The motor of a 1 V toy car drives its axle through one pair of spur gears, and this is the small one, with ten teeth. Its partner has 30 teeth of module 1, 20 degrees pressure angle, a profile shift of -0.2 mm, hence a tip radius of 15.8 mm, and teeth thinned by a further 0.15 mm; centres are 20 mm, closing to 19.8 under the car's weight. It slides by hand onto an adapter with eight ribs, 0.7 mm wide, on a core of 1.6 mm radius and reaching to 2.4 mm, between a hub face and two sprung barbs 4 mm further on. In other models it sits on a 3 mm square stick. Torque is at most 0.45 mN m, running dry at up to 1,400 rpm, and 50,000 are made a year.

At 0.45 mN m the teeth carry only 0.45 / 5 = 0.09 N, so friction and clean meshing matter more than strength. Acetal runs dry, and moulding gives teeth and bore in one shot, with a pin gate on the face.

The blank is 4 mm wide, as the hub and barbs demand. With ten teeth, the partner's tips would foul the flanks near the root, so these are hollowed by 0.1 mm below the base circle. The root lies 1.35 mm below the pitch circle, which leaves 0.35 mm under the partner's tips at 19.8 mm centres. The teeth are thinned by 0.15 mm for backlash. The hollowing costs contact: the ratio is about 1.03.

The bore is an eight-pointed star with 0.8 mm slots, so the ribs have 0.1 mm of play. Its lands are 2.88 mm apart and so also grip a 3 mm stick. The points reach 2.7 mm out and leave 0.95 mm of wall below the tooth roots.

The model, in CadQuery:

```python
"""Pinion."""

import math
import cadquery as cq

LEAD = 0.3  # lead-in of holes, pegs and sockets
STICK = 3
STAR_R, STAR_SLOT = 2.7, 0.8  # star bore of gears and rings: it takes a stick by its corners, or the shaft adapter by its ribs
STAR_FLATS, STAR_CLEAR = STICK - 0.12, 3.3  # its blunt lands grip lightly, and clear the middle of the flats, where the wheels bite
MODULE, PRESSURE_ANGLE = 1, 20
PINION_TEETH = 10
BACKLASH, DEDENDUM = 0.15, 1.35  # off each gear's teeth, and their depth in modules
PINION_UNDERCUT = 0.1  # its flanks are hollowed below the base circle, where the gear's tips sweep by
GEAR_W = 4


def polar(r, degrees):
    return r * math.cos(math.radians(degrees)), r * math.sin(math.radians(degrees))


def star(length, flats=STAR_FLATS, slot=STAR_SLOT, clear=STAR_CLEAR):
    """The eight-pointed bore with a lead-in at each end, centred on z = 0; clear: the circle that blunts its lands."""
    profile = cq.Sketch().rect(flats, flats).rect(flats, flats, angle=45).circle(clear / 2)
    for angle in (0, 45, 90, 135):
        profile = profile.slot(2 * STAR_R - slot, slot, angle=angle)
    bore = cq.Workplane("XY").placeSketch(profile.clean()).extrude(length / 2, both=True)
    for side in (-1, 1):
        lead_in = cq.Solid.makeCone(
            flats / 2 + 2 * LEAD, flats / 2, 2 * LEAD,
            pnt=cq.Vector(0, 0, side * length / 2), dir=cq.Vector(0, 0, -side),
        )
        bore = bore.union(cq.Workplane(obj=lead_in))
    return bore


def involute_teeth(module, teeth, shift, backlash, dedendum, undercut):
    """A spur gear's outline, with a tooth on +x."""
    angle, pitch_r = math.radians(PRESSURE_ANGLE), module * teeth / 2
    base, tip, root = pitch_r * math.cos(angle), pitch_r + module * (1 + shift), pitch_r - module * (dedendum - shift)
    thick = module * (math.pi / 2 + 2 * shift * math.tan(angle)) - backlash

    def half(r):
        a = math.acos(min(base / r, 1))
        return math.degrees(thick / 2 / pitch_r + math.tan(angle) - angle - math.tan(a) + a)

    form = base + undercut / 2  # where the involute begins
    neck = (root + form) / 2
    neck_half = half(neck) - math.degrees(undercut / neck)
    radii = [form + (tip - form) * (k / 4) ** 1.5 for k in range(5)]
    step = 360 / teeth
    outline = cq.Workplane("XY").moveTo(*polar(root, -half(root)))
    for k in range(teeth):
        at = 360 * k / teeth
        rising = [polar(r, at - half(r)) for r in radii]
        falling = [polar(r, at + half(r)) for r in reversed(radii)]
        outline = (
            outline
            .threePointArc(polar(neck, at - neck_half), rising[0])
            .spline(rising[1:], includeCurrent=True)
            .threePointArc(polar(tip, at), falling[0])
            .spline(falling[1:], includeCurrent=True)
            .threePointArc(polar(neck, at + neck_half), polar(root, at + half(root)))
            .threePointArc(polar(root, at + step / 2), polar(root, at + step - half(root)))
        )
    return outline.close()


pinion = (
    involute_teeth(MODULE, PINION_TEETH, 0, BACKLASH, DEDENDUM, PINION_UNDERCUT)
    .extrude(GEAR_W / 2, both=True)
    .cut(star(GEAR_W))
)

result = pinion
```
